The lidar on top of our drone sheds 6.5 W through its base and needs at least 10,000 mm² of metal in moving air. This part takes that heat into the plastic housing below, where a fan draws air from front to rear.

The lidar's base is flat, 65 × 65 mm, with four M3 threads, 48 mm apart across and 36 mm fore and aft. The housing's roof has a recess 59 mm square for the part, whose floor lies 3 mm under the lidar's base. That floor is 3.5 mm thick, and through it goes a window 36 mm wide across and 59 mm long. The lidar's screws come up through the floor beside the window. Below the recess there is 30 mm of free depth. We need 60 a year, and no tooling money is set aside.

Cooling fins of one constant section can be bought by the metre, so the part is sawn from a 6063-T6 heat-sink extrusion, an alloy that conducts well. It is then drilled in a jig and tumbled.

The base is 58 mm square, 0.5 mm clear all round in the recess, and 3 mm thick, so the lidar sits flat on it. Six fins, 1.3 mm thick at 6.5 mm pitch, measure 33.8 mm across and pass the 36 mm window. They run fore and aft, along the fan's air.

The fins are 20 mm deep. At 16 mm their sides would measure 6 × 2 × 16 × 58 = 11,136 mm², but the top 3.5 mm stands in the floor's window, which is closed at front and rear, out of the fan's stream. The 12.5 mm below it would give 6 × 2 × 12.5 × 58 = 8,700 mm² on their sides and some 650 on their edges, which misses the 10,000 asked for by about 650 mm². At 20 mm their sides alone give 6 × 2 × 16.5 × 58 = 11,484 mm² below the floor. That uses two thirds of the free depth and still leaves air room to pass beneath. Four 3.4 mm holes outside the fins let the lidar's screws through, which draw base and plate together.

The part in FreeCAD (millimetres):

```python
"""Heat plate. Its fins hang through the roof, in line with the exhaust fan"""

import FreeCAD as App
import Part
from FreeCAD import Vector

LIDAR_HOLES = (48, 36)
HEAT_W = 58
HEAT_T = 3
LIDAR_HOLE_D = 3.4
FINS, FIN_PITCH, FIN_T, FIN_H = 6, 6.5, 1.3, 20  # their sides have 11,484 mm2 below the recess's floor, in the fan's air; the lidar asks for 10,000


def heat_section():
    """The corners (x, z) of the finned profile; z = 0 at the fins' roots."""
    fins = [((k - (FINS - 1) / 2) * FIN_PITCH + side * FIN_T / 2, z) for k in range(FINS) for side, z in ((-1, 0), (-1, -FIN_H), (1, -FIN_H), (1, 0))]
    return [(-HEAT_W / 2, 0), *fins, (HEAT_W / 2, 0), (HEAT_W / 2, HEAT_T), (-HEAT_W / 2, HEAT_T)]


points = [Vector(x, HEAT_W / 2, z) for x, z in heat_section()]
profile = Part.Face(Part.makePolygon(points + points[:1]))
plate = profile.extrude(Vector(0, -HEAT_W, 0))

holes = [
    Part.makeCylinder(LIDAR_HOLE_D / 2, HEAT_T + 2, Vector(sx * LIDAR_HOLES[0] / 2, sy * LIDAR_HOLES[1] / 2, -1))
    for sx in (-1, 1)
    for sy in (-1, 1)
]
plate = plate.cut(holes)

result = plate
Part.show(result)
```
